A robot's base is open underneath, where fitters reach its cables and its grease pan. It needs a floor that keeps dust out even when the arm stands off its pedestal, and nothing may hang below the mounting face.

Take that face as datum. The casting has a round well, 538 mm in diameter and 18 mm deep. The ledge at its top is open inside 486 mm and has twelve M6 threads on a 510 mm circle, the first at 15°. A rubber ring on the ledge is 1.7 mm thick when squeezed. The base breathes as it warms, through a bought breather with a 3 mm long M10 × 1 thread, which stands 12 mm proud. M6 cap heads are 6 mm high. The floor carries nothing but itself, and comes out downwards through a 550 mm hole. 300 a year.

Depth is the tight limit. Seal, sheet and breather must fit into 18 mm, so 18 − 1.7 − 12 leaves 4.3 mm for the sheet. I use 3.04 mm S235, and the breather ends 1.3 mm inside the mounting face; a 6.35 mm sheet would push it out. The cap heads end 7 mm inside.

The disc is 534 mm across, 2 mm clear of the well all round, and passes through the 550 mm hole. Twelve 6.6 mm holes match the ledge. They are 132 mm apart, which presses a flat rubber ring without a stiffening rim.

The breather's thread is tapped straight into the middle, where the sheet gives it three turns. That is enough for a part that carries no load. The disc is laser-cut, tapped and painted, and weighs a little over 5 kg, so one person can hold it up while the screws go in.

The model, in FreeCAD:

```python
"""Floor hatch. Drawn upside down: z = 0 is the face on the rubber ring, z points down out of the base, and the mounting face lies at z = 16.3."""

import math
import FreeCAD as App
import Part
from FreeCAD import Vector


def polar(radius, angle):
    return radius * math.cos(math.radians(angle)), radius * math.sin(math.radians(angle))


def spaced(count, first=0):
    return [first + 360 * k / count for k in range(count)]


COVER_T = 3.04
HATCH_D = 534
HATCH_CIRCLE = 510
HATCH_TAPS = [polar(HATCH_CIRCLE / 2, a) for a in spaced(12, 15)]


def through(points, thickness, d):
    return [Part.makeCylinder(d / 2, thickness + 2, Vector(x, y, -1)) for x, y in points]


BREATHER_TAP = through([(0, 0)], COVER_T, 10)


def hatch(thickness, *holes):
    sheet = Part.makeCylinder(HATCH_D / 2, thickness)
    return sheet.cut(through(HATCH_TAPS, thickness, 6.6) + list(holes))


result = hatch(COVER_T, *BREATHER_TAP)
Part.show(result)
```
